The plastic handle of a lid needs a stiff arm inside its left leg. Datum: the pivot axis with the handle down; side distances are from the lid's middle. The arm sits on a shaft of 9.95 mm with two horizontal flats 7 mm apart. A spacer's end at 112 mm locates its inner face, the shaft ends at 113.6 mm, and an M4 screw with a 12 mm washer clamps it from outside.

The handle's two screw bosses are 133 mm forward, at 88 and 100 mm from the middle. They face down, 1 mm below the axis, and take 2.9 mm screws from beneath. Inside the leg there is room from 110.5 to 124 mm, and up to 11.4 mm above the axis. With the handle down, the arm must rest on the lid's rounded nose, whose top is 106 mm forward and 13 mm below the axis. A user may put 50 N on one end of the handle, 154 mm forward. 2,000 a year.

The load acts up and down, so the arm is a strip standing on edge: S355 sheet, 2 mm thick and about 20 mm high. With 50 N at 154 mm the moment at the pivot is 7.7 N m. The keyed hole sees 53 MPa from that, and the notch by the tab, only 8.8 mm high, 65 MPa from 1.7 N m.

At the front a tab, 16 mm wide, bends inward and reaches to 82 mm from the middle. It lies under both bosses and has 3.4 mm holes for their screws. A relief notch beside the bend lets the tab fold without tearing the strip.

A foot on the lower edge reaches down 13 mm below the axis and meets the lid's nose with a flat face and rounded corners. The steel arm thus takes the load of the stop and spares the plastic handle.

The hole is 10.2 mm with flats 7.05 mm apart, broached for a close fit. The arm is tumbled and zinc coated.

The part in OpenSCAD (millimetres):

```openscad
// Left arm, drawn in its place in the machine: x = 0 is the lid's middle, y points to the rear and z up.
// The pivot axis, the brief's datum, lies at y = 70, z = 224.

$fn = 96;

eps = 0.01;
MEDIUM = 2;
M3_CLEAR = 3.4;
DECK = 175;
BLOCK_Y = 70;
HINGE = [177, 196];
UNDERSIDE = DECK + 1;
NOSE = [-16, UNDERSIDE + 40];
NOSE_R = 40;
NOSE_TOP_R = 15;
NOSE_TIP = NOSE[0] - sqrt(pow(NOSE_R, 2) - pow(NOSE[1] - HINGE[1], 2));
NOSE_TOP = [NOSE_TIP + NOSE_TOP_R, HINGE[1] + NOSE_TOP_R];
PIVOT = [BLOCK_Y, 224];
PIVOT_D = 10;
PIVOT_FLATS = 7;
KEYHOLE = [PIVOT_D + 0.2, PIVOT_FLATS + 0.05];  // the flats are broached
ARM_X = 112;
ARM_TAB = 221;
ARM_SCREWS = [for (x = [88, 100]) [x, -63]];

// A side view, drawn in y and z, from x0 to x1.
module across(x0 = -160, x1 = 160) {
    translate([x0, 0, 0])
        rotate([90, 0, 90])
            linear_extrude(height = x1 - x0)
                children();
}

// A front view, drawn in x and z, from y0 to y1.
module along(y0, y1) {
    translate([0, y1, 0])
        rotate([90, 0, 0])
            linear_extrude(height = y1 - y0)
                children();
}

// The points of an arc of radius r in the corner p, between its neighbours a and b.
function rounded(a, p, b, r) =
    let (
        u = (a - p) / norm(a - p),
        v = (b - p) / norm(b - p),
        half = acos(u * v) / 2,
        reach = r / tan(half),
        first = p + u * reach,
        last = p + v * reach,
        centre = p + (u + v) / norm(u + v) * r / sin(half),
        start = first - centre,
        sweep = (cross(p - a, b - p) > 0 ? 1 : -1) * (180 - 2 * half),
        steps = ceil($fn * abs(sweep) / 360)
    )
    concat(
        [first],
        [for (i = [1 : 1 : steps - 1])
            let (t = sweep * i / steps)
            centre + [start[0] * cos(t) - start[1] * sin(t),
                      start[0] * sin(t) + start[1] * cos(t)]],
        [last]
    );

// A polygon; a third number rounds that corner.
module outline(corners) {
    n = len(corners);
    xy = [for (c = corners) [c[0], c[1]]];
    polygon([
        for (i = [0 : n - 1])
            each len(corners[i]) > 2
                ? rounded(xy[(i + n - 1) % n], xy[i], xy[(i + 1) % n], corners[i][2])
                : [xy[i]]
    ]);
}

// The section of the bent sheet: a flat tab and an upright.
module bent(t) {
    outline([
        [82, ARM_TAB], [ARM_X + t, ARM_TAB, 2 * t], [ARM_X + t, 240],
        [ARM_X, 240], [ARM_X, ARM_TAB + t, t], [82, ARM_TAB + t]
    ]);
}

module double_d(d, flats) {
    intersection() {
        circle(d = d);
        square([d + 2, flats], center = true);
    }
}

module make_right_arm(keyhole = KEYHOLE) {
    y = NOSE_TOP[0];
    z = NOSE_TOP[1];
    front = -71;
    back = -55;
    top = PIVOT[1] + 11;
    rear = PIVOT[0] + 10.5;
    relief = [[back, ARM_TAB], [back, ARM_TAB + 5.2, 1], [back + 5, ARM_TAB + 5.2, 3]];
    foot = [[y - 5, z, 2], [y + 5, z, 2], [y + 9, 215.6, 4]];  // stops the handle on the lid's nose

    difference() {
        intersection() {
            union() {
                along(front - eps, back + 2 * eps)
                    bent(MEDIUM);
                // starts just behind the tab, clear of the relief's edge
                translate([ARM_X, back + eps, PIVOT[1] - 15])
                    cube([MEDIUM, rear - back, 30]);
            }
            across()
                difference() {
                    outline(concat(
                        [[front, ARM_TAB]], relief, foot,
                        [[rear, 213.5, 10], [rear, top, 10], [front, top, 3]]
                    ));
                    translate(PIVOT)
                        double_d(keyhole[0], keyhole[1]);
                }
        }
        for (p = ARM_SCREWS)
            translate([p[0], p[1], ARM_TAB - eps])
                cylinder(d = M3_CLEAR, h = MEDIUM + 2 * eps);
    }
}

mirror([1, 0, 0])
    make_right_arm();
```
